- Encloses the greased bevel differential of a field robot's axle, carries both wheel arms and hangs on the pin about which the axle rocks.
- Datum: the differential's centre; x toward the motor, y along the axle, z up.
- Inside: a crown wheel about 68 mm across, turning about y.
- Side covers: seats at y = ±28, each with a 72 mm spigot 3 mm long and M4 screws at x, z = ±32. They bring 44 N m when a wheel is hit.
- Drive unit: seat at x = 44, pilot 28 mm; M4 screws at y = ±22.5, z = ±16, and M3 at y = ±24.5, z = 0.
- Rocking pin: along x at z = 50, in bushes of 14 mm diameter and 14 mm length, whose 1.4 mm flanges run against frame plates at x = ±41.5. Up to 1000 N at each end.
- Nothing below z = -45: clods pass there.
- Wet soil and dust. Two a year.

Everything the axle carries meets in this part, so the bores must be true to each other. I mill it from one block of 6061-T6, tumble it and anodise it black.

The body is 80 x 80 mm and 56 mm wide. A 72 mm bore runs straight through and takes both covers' spigots in line. The crown wheel turns in it with about 2 mm to spare. The wall is 4 mm at its thinnest and grows toward the corners, where the M4 threads for the covers find their metal. The underside ends at z = -40.

On top stands a ridge 24 mm wide for the rocking pin. Its 14 mm bore also runs through, so both bushes line up. The ends lie at x = ±40, which leaves 0.1 mm between each bush flange and its frame plate.

Toward the motor a low nose reaches x = 44 and carries the 28 mm pilot bore. The drive unit's threaded holes break into the case, so their screws need threadlocker to keep the grease in.

CAD program (CadQuery, mm):

```python
"""Gear case."""

import cadquery as cq

ROCK_Z = 50
LEAD = 0.5  # lead-in chamfer of bores and shaft ends
CASE_THREAD = 10
CASE_HALF, CASE_Y, CASE_BORE, CASE_NOSE, CASE_SCREW, CASE_R = 40, 28, 72, 44, 32, 6
RIDGE_HALF = 12
BUSH_D = 14
CARRIER_H = 22
CARRIER_SCREW = (22.5, 16)
CARRIER_PILOT = 28
KEEP_SCREW_Y = 24.5  # two M3 screws keep the drive unit on the case while the axle plate is off
PITCH = {3: 0.5, 4: 0.7, 5: 0.8, 6: 1, 8: 1.25, 12: 1.5}
SIDES = (-1, 1)


def corners(a, b, about=(0, 0)):
    return [(about[0] + i * a, about[1] + j * b) for i in SIDES for j in SIDES]


def facing(at, way):
    """A place whose z axis points that way."""
    return cq.Plane(at, normal=way).location


def round_piece(points):
    """A round piece about Z, from (diameter, z) pairs."""
    return cq.Workplane("XZ").polyline([(d / 2, z) for d, z in points]).close().revolve(360, (0, 0), (0, 1)).val()


def bore(d, depth, lead=0.0):
    """A flat-bottomed or through hole down the local -Z, with a lead-in chamfer."""
    mouth = [(d + 2 * lead, 0), (d, -lead)] if lead else [(d, 0)]
    return round_piece([(0, 0), *mouth, (d, -depth), (0, -depth)])


def tapped(m, depth):
    """A blind tapped hole down the local -Z; the core hole runs three pitches further and ends in the drill's point."""
    core, end = m - PITCH[m], depth + 3 * PITCH[m]
    return round_piece([(0, 0), (m, 0), (m, -depth), (core, -depth), (core, -end), (0, -end - 0.3 * core)])


CASE_TOP = ROCK_Z + RIDGE_HALF
CARRIER_SCREWS = corners(*CARRIER_SCREW)
KEEP_SCREWS = [(s * KEEP_SCREW_Y, 0) for s in SIDES]


def make_gear_case():
    nose = (
        cq.Workplane("XZ")
        .polyline([(CASE_HALF, -CARRIER_H - 6), (CASE_NOSE, -CARRIER_H + 1), (CASE_NOSE, CARRIER_H - 1), (CASE_HALF, CARRIER_H + 6)])
        .close()
        .extrude(CASE_Y, both=True)
    )
    # the ridge for the rocking pin
    ridge = cq.Workplane("XY").box(2 * CASE_HALF, 2 * RIDGE_HALF, CASE_TOP, centered=(True, True, False))
    case = (
        cq.Workplane("XY")
        .box(2 * CASE_HALF, 2 * CASE_Y, 2 * CASE_HALF)
        .edges("|Y")
        .fillet(CASE_R)
        .union(nose)
        .edges("|Y")
        .filter(lambda e: abs(abs(e.Center().z) - CARRIER_H - 6) < 0.01)
        .fillet(9)
        .union(ridge)
    )
    for s in SIDES:
        case = case.cut(bore(CASE_BORE, CASE_Y, LEAD).moved(facing((0, s * CASE_Y, 0), (0, s, 0))))
        for x, z in corners(CASE_SCREW, CASE_SCREW):
            case = case.cut(tapped(4, CASE_THREAD).moved(facing((x, s * CASE_Y, z), (0, s, 0))))
        case = case.cut(bore(BUSH_D, CASE_HALF, LEAD).moved(facing((s * CASE_HALF, 0, ROCK_Z), (s, 0, 0))))
    case = case.cut(bore(CARRIER_PILOT, 20, LEAD).moved(facing((CASE_NOSE, 0, 0), (1, 0, 0))))
    for y, z in CARRIER_SCREWS:
        case = case.cut(bore(4, 16).moved(facing((CASE_NOSE, y, z), (1, 0, 0))))
    for y, z in KEEP_SCREWS:
        case = case.cut(bore(3, 10).moved(facing((CASE_NOSE, y, z), (1, 0, 0))))
    return case


result = make_gear_case()
```
